We need the upper body of a 104 g ducted quadcopter, 60,000 a year. Datum: the ground midway between the rotors, y rearward, z up, in mm. Rotors stand at (±50, ±35). Their 48 mm propellers turn at z 26 to 30.5 and need smooth inlets. The frame below has its floor at z 25.8. Its 1.4 mm tapping screws come up at (±18.4, -49), (±18.4, 49.5), (±68.2, -61.9) and (±74.2, 13.3), the last four from seats at z 26.4. Spokes enter each duct at 0 and ±120 degrees from outboard, up to z 27.2, 1.8 wide, the one nearest the middle 3.6.

A camera 22.4 wide tilts on 3 mm trunnions at y -58, z 37.5. Carry them from below and take blows on the lens. Its gearmotor, 6 thick, lies across at y -41.5, z 37.5, from x -12.3 to 8.7. Its 13 mm pinion, at x 9.3 to 11.2, turns a toothed sector on the camera's left through 90 degrees. The sector's 2.4 mm stop pin, 8.6 from the tilt axis, reaches x 12.6 and must land on this part when the camera is level. A separate hood covers the nose back to y -13.5, with screws at (±9.5, -31). A 6.8 mm power key sits at y 1.5 and a 13.6 x 17 x 0.3 label at y 21.

Weight and knocks set the terms: a large thin skin that must stay stiff. Injection-moulded ABS with 1.0 mm walls suits 60,000 a year and a visible surface. Lower cheeks that were solid round a narrow pocket would miss this: ahead of y -56 they would be up to about 4 mm thick, and sink where they show. So each is hollowed from above, down to a 1.0 mm floor over the chin. The skin outside is 1.0 mm at the rim and grows to 1.6 at the foot, because the hollows narrow downward to let the tool out while the cheek widens. Behind y -64.5 the hollow is a pocket beside the bay's wall, closed at both ends by webs of 0.7 to 1.2 mm, of which the rear one ties the cheek to the bridge. Ahead of y -64.5 it is cut in from the camera's bay.

Each duct is a 57 mm throat, 4.5 mm clear of the blade tips, opening upward in a bell of 7.8 mm radius. The rims reach z 33, above the propellers. Wings join front and rear rings to the back, and notches in the throats' lower edges let the spokes pass.

Across the nose runs a 1.0 mm bridge. Ribs on it seat the gearmotor, and a boss beside the motor takes a clamp screw. The walls at the bay's sides hold the lower halves of the 3.2 mm trunnion bores, so the camera is laid in from above. A notch in the left wall stops the sector's pin at z 32. An ear behind each bore rises 1.5 mm past the axis, so a blow on the lens goes into this shell and not into the hood. Eight bosses with 1.1 mm pilots meet the frame's screws.

The model, in CadQuery:

```python
"""Upper shell. Back, wings and bell mouths, the lower cheeks, and a bridge across the nose for the tilt drive."""

import cadquery as cq
from math import acos, atan2, cos, degrees, hypot, radians, sin, sqrt, tan

SIDES = (1, -1)
DRAFT = 1  # degrees; ribs, posts and bores take RIB_DRAFT
RIB_DRAFT = 0.6
SEAM = 0.1  # gap between covers
WALL, FRAME_WALL, CASE_WALL = 1, 0.8, 1.2  # ABS covers; the polypropylene frame; camera and grille
ROTOR_X, ROTOR_Y = 50, 35
ROTORS = [(ROTOR_X, ROTOR_Y), (ROTOR_X, -ROTOR_Y)]
RING_R, THROAT_R, BELL_R, BELL_SLOPE = 35, 28.5, 7.8, 18
RING_TOP, SPLIT_Z, TRAY_Z = 33, 31, 25  # rim's top, rim's lower edge, underside of the rings
TRAY_TOP = TRAY_Z + FRAME_WALL
NOTCH_R, RIM_R = 4, 0.6
WING_X, WING_FRONT, WING_REAR = 13, -55.9, 56.5  # where the wing's edges run into the body
WING_RISE = ((44, RING_TOP), (28, 34.5), (WING_X, 39.7))  # the blend up to the body's side
BLEND_ROWS = [(-13, 18.5, 34.2, 19, 19, 0.5), (-7, 17.9, 36.2, 19, 23, 3), (0, 17.2, 37.8, 19, 23, 4), (7, 17.3, 36.5, 21, 23, 4), (15, 17.5, 34.2, 22, 19, 3.5),
              (25, 17.6, 32.8, 23, 25, 2.5), (35, 17, 32.4, 27, 35, 2), (45, 16, 32.9, 28, 15, 0.5)]
BODY_ROWS = [
    (-69.3, 13.1, 12.9, 38.5, 12.6, 42.0, 0.6),
    (-68.0, 13.8, 13.5, 41.0, 12.8, 46.2, 0.8),
    (-65.0, 15.0, 14.6, 44.0, 13.0, 49.8, 1.0),
    (-60.0, 16.3, 15.8, 46.0, 13.3, 51.7, 1.3),
    (-52.0, 17.7, 16.9, 46.8, 13.6, 52.1, 1.5),
    (-42.0, 18.7, 17.4, 46.3, 13.8, 52.0, 1.6),
    (-33.0, 19.2, 17.3, 44.5, 13.9, 51.7, 1.7),
    (-24.0, 19.4, 16.6, 42.5, 13.9, 51.3, 1.8),
    (-13.5, 19.5, 16.7, 41.0, 13.9, 50.7, 1.8),
    (0.0, 19.3, 16.5, 40.2, 13.6, 49.3, 1.7),
    (25.0, 18.3, 15.6, 38.0, 12.7, 45.1, 1.5),
    (44.0, 17.2, 14.6, 36.5, 11.9, 41.9, 1.2),
    (62.0, 16.0, 13.6, 34.4, 11.1, 37.8, 0.9),
]
SHOULDER_R = 0.7
TAIL_Y, TAIL_TOP_Y = 60.5, 58.5
COVER_Y, CHEEK_Y = -13.5, -56  # the nose cover's seam; the back of the lower cheeks
COVER_LINE = [(CHEEK_Y, 33.5), (-49, 33.4), (-42, 32.6), (-35, 32.3), (-27, 32.8), (-20, 33.9), (COVER_Y, 35.4)]
CHIN_LINE = [(-70, 32), (-67, 28.5), (CHEEK_Y, 25)]
BAY_X, BAY_Y = 11.5, -45.7  # the camera bay's half width and back
BRIDGE_Y, BRIDGE_TOP = -27.5, SPLIT_Z + WALL
POWER_Y = 1.5
POWER_D = 6.8
PANEL_Y, PANEL_Z, PANEL_SLOPE, PANEL_W, PANEL_L, PANEL_T, PANEL_R = 21, 47.9, 11, 13.6, 17, 0.3, 0.6
SPOKE_ANGLES, SPOKE_W, CHANNEL_W = (0, 120, 240), 1.8, 1.9
SPOKE_RING_Z = (TRAY_Z, 27.2)
SCREW_PILOT = 1.1
SCREW_CLEAR = 1.6
BOSS_D = 3.1
RING_SCREW_R, RING_SCREW_ANGLES, RING_SCREW_Z = 32.5, {-1: -56, 1: -42}, 26.4
BODY_SCREWS = [(s * 18.4, y) for s in SIDES for y in (-49, 49.5)]
COVER_SCREWS = [(s * 9.5, -31) for s in SIDES]
TILT_Y, TILT_Z, TRUNNION_D = -58, 37.5, 3
STOP_D, STOP_R, STOP_ANGLE = 2.4, 8.6, -30  # the tilt's stop pin, and its place with the camera level
EAR_L, EAR_H = 5.9, 1.5  # the wall that backs each trunnion ends this far behind and above the axis
MODULE = 0.5
SECTOR_TEETH = 42
PINION_TEETH = 24
GEAR_X = 9.3
PINION_Y = TILT_Y + MODULE * (SECTOR_TEETH + PINION_TEETH) / 2
GEARBOX_W = 6
TILT_MOTOR_L = 21
TILT_MOTOR_X = 8.7
CLAMP_SCREW = (3, -35.4)
KEY_PLAY = 0.3


def post(d, z0, z1, draft=RIB_DRAFT):
    """A round post of diameter d at z0 that narrows toward z1."""
    foot = cq.Workplane("XY", origin=(0, 0, z0)).circle(d / 2)
    if not draft:
        return foot.extrude(z1 - z0)
    return foot.workplane(offset=z1 - z0).circle(d / 2 - abs(z1 - z0) * tan(radians(draft))).loft(ruled=True)


def block(x0, x1, y0, y1, z0, z1, draft=0, r=0):
    """A block of that plan at z0 that narrows toward z1; r rounds its upright corners."""
    w, h, less = abs(x1 - x0), abs(y1 - y0), abs(z1 - z0) * tan(radians(draft))
    foot, top = cq.Sketch().rect(w, h), cq.Sketch().rect(w - 2 * less, h - 2 * less)
    if r:
        foot, top = foot.vertices().fillet(r), top.vertices().fillet(r)
    part = cq.Workplane("XY").placeSketch(foot, top.moved(cq.Location(cq.Vector(0, 0, z1 - z0)))).loft(ruled=True)
    return part.translate(((x0 + x1) / 2, (y0 + y1) / 2, z0))


def across(points, x0, x1):
    """An outline of (y, z) points, drawn out from x0 to x1."""
    return cq.Workplane("YZ", origin=(x0, 0, 0)).polyline(points).close().extrude(x1 - x0)


def turned(points):
    """An outline of (r, z) points, revolved about z."""
    return cq.Workplane("XZ").polyline(points).close().revolve(360, (0, 0, 0), (0, 1, 0))


def polar(r, angle, about=(0, 0)):
    return about[0] + r * cos(radians(angle)), about[1] + r * sin(radians(angle))


def symmetric(half):
    """An outline from its right half, listed upward."""
    return [*half, *[(-x, y) for x, y in half[::-1]]]


def at(places, shape):
    return cq.Workplane("XY").pushPoints(places).eachpoint(lambda place: shape.val().moved(place)).combine()


def both_sides(shape):
    return shape.mirror("YZ", union=True)


def inset_outline(points, by):
    """The corners of an anticlockwise outline, moved inward."""
    out = []
    for a, b, c in zip(points[-1:] + points[:-1], points, points[1:] + points[:1]):
        m, n = (cq.Vector(p[1] - q[1], q[0] - p[0], 0).normalized() for p, q in ((a, b), (b, c)))
        step = (m + n) * (by / (1 + m.dot(n)))
        out.append((b[0] + step.x, b[1] + step.y))
    return out


def even(rows, count):
    """Rows at even steps, on curves that pass through the given ones and never overshoot them."""
    steps = [hypot(b[0] - a[0], 2 * max(abs(v - u) for u, v in zip(a[1:], b[1:]))) for a, b in zip(rows, rows[1:])]
    rates = [[(v - u) / h for u, v in zip(a, b)] for a, b, h in zip(rows, rows[1:], steps)]
    slopes = [rates[0], *([2 * p * q / (p + q) if p * q > 0 else 0 for p, q in zip(a, b)] for a, b in zip(rates, rates[1:])), rates[-1]]
    out = []
    for i in range(count):
        s, k = i * sum(steps) / (count - 1), 0
        while k < len(steps) - 1 and s > steps[k]:
            s, k = s - steps[k], k + 1
        t, h = s / steps[k], steps[k]
        out.append([(1 + 2 * t) * (1 - t) ** 2 * a + t * (1 - t) ** 2 * h * p + t * t * (3 - 2 * t) * b + t * t * (t - 1) * h * q
                    for a, b, p, q in zip(rows[k], rows[k + 1], slopes[k], slopes[k + 1])])
    return out


def body_section(y, root, knee_x, knee_z, top_x, top_z, crown, inset):
    """Across the body at y: a leaning side with a knee, a small round at the shoulder, a crowned back."""
    foot = TRAY_Z - 1 - inset
    corners = [(0, foot), (root + (root - knee_x) / (knee_z - SPLIT_Z) * (SPLIT_Z - foot), foot), (knee_x, knee_z), (top_x, top_z), (0, top_z + 2 * crown)]
    _, low, knee, top, _ = inset_outline(corners, inset * 1.03)
    low, knee, top, peak = (cq.Vector(p[0], y, p[1]) for p in ((low[0], foot), knee, top, (0, top_z + crown - inset * 1.03)))
    a = top + (knee - top).normalized() * SHOULDER_R
    b = top + cq.Vector(-top_x, 0, 2 * crown).normalized() * SHOULDER_R
    other = lambda p: cq.Vector(-p.x, p.y, p.z)
    line, bezier = cq.Edge.makeLine, cq.Edge.makeBezier
    return cq.Wire.assembleEdges([
        line(low, knee), line(knee, a), bezier([a, top, b]),
        bezier([b, peak * 2 - cq.Vector(0, y, b.z), other(b)]), bezier([other(b), other(top), other(a)]),
        line(other(a), other(knee)), line(other(knee), other(low)), line(other(low), low)])


def body(inset=0):
    """The fuselage above the rings; with an inset, the room inside it."""
    rows = even(BODY_ROWS[2:] if inset else BODY_ROWS, 30)
    skin = cq.Workplane(obj=cq.Solid.makeLoft([body_section(*row, inset) for row in rows]))
    tail = [(TAIL_Y - inset, 20), (TAIL_Y - inset, SPLIT_Z), (TAIL_TOP_Y - inset, 39), (TAIL_TOP_Y - 2 - inset, 47), (70, 47), (70, 20)]
    skin = skin.cut(across(tail, -30, 30))
    if not inset:
        skin = skin.cut(across([*CHIN_LINE, (CHEEK_Y, SPLIT_Z), (70, SPLIT_Z), (70, 15), (CHIN_LINE[0][0], 15)], -30, 30))
    return skin


def wing_plan(z, inset=0):
    """The left pair of rings seen from above, with the notch between them and the fairings to the body."""
    r, front, rear = RING_R - inset, (ROTOR_X, -ROTOR_Y), (ROTOR_X, ROTOR_Y)
    notch = (ROTOR_X + sqrt((RING_R + NOTCH_R) ** 2 - ROTOR_Y ** 2), 0)
    meet = degrees(atan2(ROTOR_Y, notch[0] - ROTOR_X))
    tail = degrees(atan2(WING_REAR - ROTOR_Y, WING_X - ROTOR_X) - acos(RING_R / hypot(WING_REAR - ROTOR_Y, WING_X - ROTOR_X)))
    hollow = 6  # radius of the hollow between the front ring and the cheek
    nose = 180 + degrees(acos(sqrt(1 - ((-ROTOR_Y - WING_FRONT + hollow) / (RING_R + hollow)) ** 2)))
    centre, leave, root = polar(RING_R + hollow, nose, front), polar(r, tail, rear), WING_X - 2 * inset / RING_R
    end = (root, leave[1] + (leave[0] - root) / tan(radians(tail)))
    return (
        cq.Workplane("XY", origin=(0, 0, z))
        .moveTo(*polar(r, nose, front))
        .threePointArc(polar(r, -45, front), polar(r, meet, front))
        .threePointArc(polar(NOTCH_R + inset, 180, notch), polar(r, -meet, rear))
        .threePointArc(polar(r, 45, rear), leave)
        .lineTo(*end)
        .lineTo(root, WING_FRONT + inset)
        .lineTo(*polar(hollow + inset, 90, centre))
        .threePointArc(polar(hollow + inset, 65, centre), polar(r, nose, front))
        .close()
    )


def bell(inset=0):
    """The air in one duct: a throat, a bell mouth and the flare that runs on into the wing."""
    centre, r, top = polar(BELL_R, -3, (THROAT_R, TRAY_TOP)), BELL_R - inset, 90 + BELL_SLOPE
    throat, lip = polar(r, 177, centre), polar(r, top, centre)
    flare = polar(3, BELL_SLOPE, lip)
    return (
        cq.Workplane("XZ")
        .moveTo(*throat)
        .threePointArc(polar(r, 140, centre), lip)
        .lineTo(*flare)
        .tangentArcPoint((52, 42.5 - inset), relative=False)
        .lineTo(0, 42.5 - inset)
        .lineTo(0, 20)
        .lineTo(throat[0] - 0.3, 20)
        .close()
        .revolve(360, (0, 0, 0), (0, 1, 0))
    )


def wing(inset=0):
    """The left rings and the wing between them; with an inset, the room under them."""
    foot = TRAY_Z - 1 if inset else SPLIT_Z
    part = wing_plan(foot, inset).extrude(RING_TOP - inset - foot)
    if not inset:
        part = part.faces(">Z").edges("not <X").fillet(RIM_R)
        part = part.union(at(ROTORS, post(2 * RING_R - 4, TRAY_TOP, SPLIT_Z + 0.5, 0)))
    rise = [(x, z - inset) for x, z in WING_RISE]
    part = part.union(
        cq.Workplane("XZ")
        .moveTo(*rise[0])
        .threePointArc(rise[1], rise[2])
        .lineTo(WING_X, SPLIT_Z + 0.5)
        .lineTo(rise[0][0], SPLIT_Z + 0.5)
        .close()
        .extrude(ROTOR_Y - 3, both=True)
    )
    air = bell(inset)
    for x, y in ROTORS:
        part = part.cut(air.translate((x, y, 0)))
    return part


def wing_blend():
    sections = []
    for y, x, z, lean, fall, reach in even(BLEND_ROWS, 16):
        up, corner, out, heel = (cq.Vector(a, y, b) for a, b in (polar(reach, 90 + lean, (x, z)), (x, z), polar(reach, -fall, (x, z)), (x - 0.5, z - 0.6)))
        sections.append(cq.Wire.assembleEdges([cq.Edge.makeBezier([up, corner, out]), cq.Edge.makeLine(out, heel), cq.Edge.makeLine(heel, up)]))
    return cq.Workplane(obj=cq.Solid.makeLoft(sections))


def cover_zone(half_width=21):
    """What the nose cover takes of the body."""
    return (
        cq.Workplane("YZ")
        .spline(COVER_LINE)
        .lineTo(COVER_Y, 60)
        .lineTo(-75, 60)
        .lineTo(-75, TILT_Z)
        .lineTo(CHEEK_Y - 2.5, TILT_Z)
        .close()
        .extrude(half_width, both=True)
    )


def camera_bay(z0, z1):
    """The slot between the cheeks; it widens from z0 toward z1."""
    return block(-BAY_X, BAY_X, -80, BAY_Y, z0, z1, -RIB_DRAFT)


RING_SCREWS = [(s * polar(RING_SCREW_R, a, (ROTOR_X, 0))[0], polar(RING_SCREW_R, a, (0, e * ROTOR_Y))[1]) for s in SIDES for e, a in RING_SCREW_ANGLES.items()]
LEAD_SPOKE = {-1: 120, 1: 240}  # the wide spoke of the front and of the rear duct, on the left


def on_panel(shape):
    return shape.rotate((0, 0, 0), (1, 0, 0), -PANEL_SLOPE).translate((0, PANEL_Y, PANEL_Z))


def spoke_width(end, angle):
    return CHANNEL_W + 2 * FRAME_WALL + 0.1 if angle == LEAD_SPOKE[end] else SPOKE_W


def spoke_notches():
    """In the throats' lower edges, where the spokes pass."""
    notches = cq.Workplane("XY")
    for end in SIDES:
        for a in SPOKE_ANGLES:
            w = spoke_width(end, a) / 2 + SEAM
            notch = block(THROAT_R - 1, THROAT_R + 2, -w, w, TRAY_Z, SPOKE_RING_Z[1] + SEAM)
            notches = notches.union(notch.rotate((0, 0, 0), (0, 0, 1), a).translate((ROTOR_X, end * ROTOR_Y, 0)))
    return both_sides(notches)


def bridge_room():
    return block(-16, 16, CHEEK_Y + 0.5, BRIDGE_Y + 1, BRIDGE_TOP, 36, -DRAFT)


def cheek_pockets():
    """Open upward, over a floor that follows the chin: one beside the bay's wall, one cut in from the bay ahead of it.
    They narrow downward for the tool, so the skin outside is WALL at the rim and thicker at the foot."""
    inner, rim, foot, pockets = BAY_X + 1.3, TILT_Z + 1, TRAY_Z, []
    room = across(inset_outline([*CHIN_LINE, (-50, 25), (-50, 45), (-85, 45)], WALL), 0, 20)
    for outline in ([(inner, -63.8), (14.1, -63.8), (15, -60), (15.7, CHEEK_Y - 0.7), (inner, CHEEK_Y - 0.7)],
                    [(BAY_X - 0.5, -70.6), (12.4, -68), (13.9, -64.5), (BAY_X - 0.5, -64.5)]):
        pocket = (
            cq.Workplane("XY", origin=(0, 0, rim))
            .polyline(outline)
            .close()
            .workplane(offset=foot - rim)
            .polyline(inset_outline(outline, (rim - foot) * tan(radians(RIB_DRAFT))))
            .close()
            .loft(ruled=True)
        )
        pockets.append(both_sides(pocket.intersect(room)))
    return pockets


def power_hole():
    return post(POWER_D + 2 * KEY_PLAY, 45, 55, 0).translate((0, POWER_Y, 0))


def stop_notch():
    """In the left trunnion's wall, below the axis: the sector's pin meets its end."""
    y, z = polar(STOP_R, STOP_ANGLE)
    return block(BAY_X - 0.5, BAY_X + 1.6, TILT_Y + y - STOP_D / 2 - 0.35, TILT_Y + STOP_R + STOP_D / 2 + 0.3, TILT_Z + 1, TILT_Z + z - STOP_D / 2, RIB_DRAFT)


def trunnion_ear():
    """Behind the bore, so that a blow on the lens goes into the shell alone."""
    r = TRUNNION_D / 2 + 0.1
    outline = [(r, -1), (EAR_L - 0.05, -1), (EAR_L - 0.05, EAR_H), (r + 0.4, EAR_H), (r, EAR_H - 0.6)]
    return across([(TILT_Y + y, TILT_Z + z) for y, z in outline], BAY_X - 0.5, BAY_X + 1.2)


seat, back, motor_end = TILT_Z - GEARBOX_W / 2, PINION_Y + GEARBOX_W / 2, TILT_MOTOR_X - TILT_MOTOR_L
root, clamp = SPLIT_Z + 0.5, TILT_Z + GEARBOX_W / 2

shell = (
    body()
    .union(both_sides(wing()))
    .union(both_sides(wing_blend()))
    .cut(both_sides(wing(WALL)))
    .cut(body(WALL).intersect(block(-25, 25, BRIDGE_Y, 70, 15, 60)))
)

# bridge and trunnion walls
bridge = (
    cq.Workplane("XY", origin=(0, 0, SPLIT_Z))
    .polyline(symmetric([(16.6, CHEEK_Y - 0.5), (18.5, -38), (18.5, BRIDGE_Y)]))
    .close()
    .extrude(WALL + 0.1)
)
trunnion_bore = cq.Workplane("YZ", origin=(-14, TILT_Y, TILT_Z)).circle(TRUNNION_D / 2 + 0.1).extrude(28)
shell = (
    shell.union(bridge)
    .cut(cover_zone())
    .cut(bridge_room())
    .union(both_sides(block(BAY_X - 1, BAY_X + 1.3, TILT_Y - 3, BAY_Y - SEAM, root, TILT_Z, RIB_DRAFT)))
    .union(both_sides(trunnion_ear()))
    .cut(camera_bay(SPLIT_Z, 45))
    .cut(camera_bay(SPLIT_Z, 20))
    .cut(trunnion_bore)
    .cut(stop_notch())
)
for pocket in cheek_pockets():
    shell = shell.cut(pocket)

# the tilt motor's pocket and the screw bosses
for x in (-8, -1, TILT_MOTOR_X - 1.5):
    shell = shell.union(block(x - 0.55, x + 0.55, BAY_Y + CASE_WALL + SEAM, back + 1, root, seat, RIB_DRAFT))
ring_bosses = at([p for p in RING_SCREWS if p[0] > 0], post(BOSS_D + 0.05, RING_TOP, RING_SCREW_Z)).intersect(wing(WALL / 2))
shell = (
    shell.union(block(motor_end - 1.2, motor_end - 0.05, PINION_Y - 2.5, PINION_Y + 2.5, root, TILT_Z - 1.5, RIB_DRAFT))
    .union(at([CLAMP_SCREW], post(BOSS_D + 0.3, root, clamp)))
    .union(at(COVER_SCREWS, post(BOSS_D + 2.2, root, BRIDGE_TOP + 1.2)))
    .union(at(BODY_SCREWS, post(BOSS_D + 0.1, RING_TOP - 0.6, TRAY_TOP)))
    .union(both_sides(ring_bosses))
    .union(on_panel(block(-PANEL_W / 2 - 2, PANEL_W / 2 + 2, -PANEL_L / 2 - 2, PANEL_L / 2 + 2, -1.35, 0, 35, 1.5)))
)

cup = turned([(0, 30), (SCREW_CLEAR / 2, 30), (SCREW_CLEAR / 2, BRIDGE_TOP), (BOSS_D / 2 + 0.1, BRIDGE_TOP), (BOSS_D / 2 + 0.1, BRIDGE_TOP + 0.8), (BOSS_D / 2 + 0.5, BRIDGE_TOP + 2), (0, BRIDGE_TOP + 2)])
shell = (
    shell.cut(block(GEAR_X - 0.5, BAY_X + 0.1, BAY_Y - 1, PINION_Y + 5.5, SPLIT_Z - 1, BRIDGE_TOP + 1))
    .cut(at([CLAMP_SCREW], post(SCREW_PILOT, clamp, TILT_Z - 2)))
    .cut(at(COVER_SCREWS, cup))
    .cut(at(BODY_SCREWS, post(SCREW_PILOT, TRAY_TOP, SPLIT_Z)))
    .cut(at(RING_SCREWS, post(SCREW_PILOT, RING_SCREW_Z, SPLIT_Z - 0.3)))
    .cut(spoke_notches())
    .cut(power_hole())
    .cut(on_panel(block(-PANEL_W / 2 - SEAM, PANEL_W / 2 + SEAM, -PANEL_L / 2 - SEAM, PANEL_L / 2 + SEAM, -PANEL_T, 1, -15, PANEL_R)))
)

result = shell
```
